Visitors touch a tablet on a robot's chest; this frame holds it in its tray and hides the edges. Origin: the middle of the glass, x toward the robot's left, y up.

- Tablet: 266 x 174 mm, pressed forward by foam. Its display is 236 x 146 mm, and a home key of 8 x 5 mm at (0, -78) must stay usable.
- Tray: 295.6 x 179.6 mm, its front edge level with the glass. It has pilot holes for 2.9 mm screws in both sides, at y ±55 and 7 mm behind the glass.
- Microphones, 6 mm across, sit in the tray's front at (±141, 44).
- The power key is in the tablet's edge on the +x side, at y 24 and 4.5 mm behind the glass. Staff reach it with a pin.
- A visitor may push with 60 N.
- 60 pieces a year, used indoors.

The frame has holes from the front and from both sides, which suits sintering in PA12; it is then filled and painted white.

The window is 254 x 166 mm. That shows the whole display and the home key, and still covers 6 mm of the tablet at the sides and 4 mm above and below, which holds it against the foam. The face is 2 mm thick and rests on the tray's front edge, so a push on the frame goes into the tray.

The pocket is 296 x 180 mm, drawn 0.2 mm clear of the tray all round. Sintering holds only about ±0.3 %, which is 0.9 mm over 296 mm, so a frame can come out too tight. Each is tried on its tray before painting, the pocket is sanded where it binds, and filler and paint are kept off the faces that meet. The side walls are 5 mm, because they sink the screw heads in 6.2 mm recesses; top and bottom have no screws and need only 2 mm. Outside it measures 306 x 184 x 15 mm, deep enough to cover the screws.

Sound enters through 2 mm holes, and a 3 mm hole leads to the power key. The outer front edges are rounded to 1.5 mm for hands. The window's front edge is still square as drawn, and fingers run over it: it must be rounded to 1 mm before the frame is made.

The part in build123d (millimetres):

```python
"""Bezel. z = 0 is its front face, 2 mm in front of the glass; z points toward the visitor."""

from build123d import *

WALL = 2.5
BEZEL, WINDOW, BEZEL_DEPTH, BEZEL_FACE, BEZEL_SIDE = (306, 184), (254, 166), 15, 2, 5
TABLET, TABLET_T = (266, 174), 9
BEZEL_SCREWS, BEZEL_SCREW_DEPTH = 55, 9
POWER_KEY = 24
MICS = ((141, 44), (-141, 44))
MIC_PORT = 2


def aim(point, way):
    return Location(Plane(origin=point, z_dir=way))


def rods(places, diameter, length, start=0):
    """Bosses or holes, each along z of its place."""
    return [Solid.make_cylinder(diameter / 2, length, Plane(place * Pos(0, 0, start))) for place in places]


BEZEL_HOLES = [aim((way * (BEZEL[0] / 2 - WALL), y, -BEZEL_SCREW_DEPTH), (way, 0, 0)) for way in (1, -1) for y in (BEZEL_SCREWS, -BEZEL_SCREWS)]
TRAY = (BEZEL[0] - 2 * BEZEL_SIDE - 0.4, BEZEL[1] - 4.4)
TABLET_MID = -BEZEL_FACE - TABLET_T / 2
KEY_HOLE = [aim((TABLET[0] / 2, POWER_KEY, TABLET_MID), (1, 0, 0))]  # a pin reaches the tablet's power key

with BuildPart() as bezel:
    with BuildSketch():
        RectangleRounded(*BEZEL, 4)
    extrude(amount=-BEZEL_DEPTH)
    fillet(bezel.edges().group_by(Axis.Z)[-1], 1.5)
    with BuildSketch(Plane.XY.offset(-BEZEL_FACE)):
        RectangleRounded(TRAY[0] + 0.4, TRAY[1] + 0.4, 2)
    extrude(amount=-BEZEL_DEPTH, mode=Mode.SUBTRACT)
    with BuildSketch():
        RectangleRounded(*WINDOW, 2)
    extrude(amount=-BEZEL_FACE, mode=Mode.SUBTRACT)
    add(rods(BEZEL_HOLES, 3.3, 3, -3) + rods(BEZEL_HOLES, 6.2, 3), mode=Mode.SUBTRACT)
    add(rods(KEY_HOLE, 3, 30) + rods([Pos(x, y, -BEZEL_FACE) for x, y in MICS], MIC_PORT, BEZEL_FACE), mode=Mode.SUBTRACT)

result = bezel.part
```
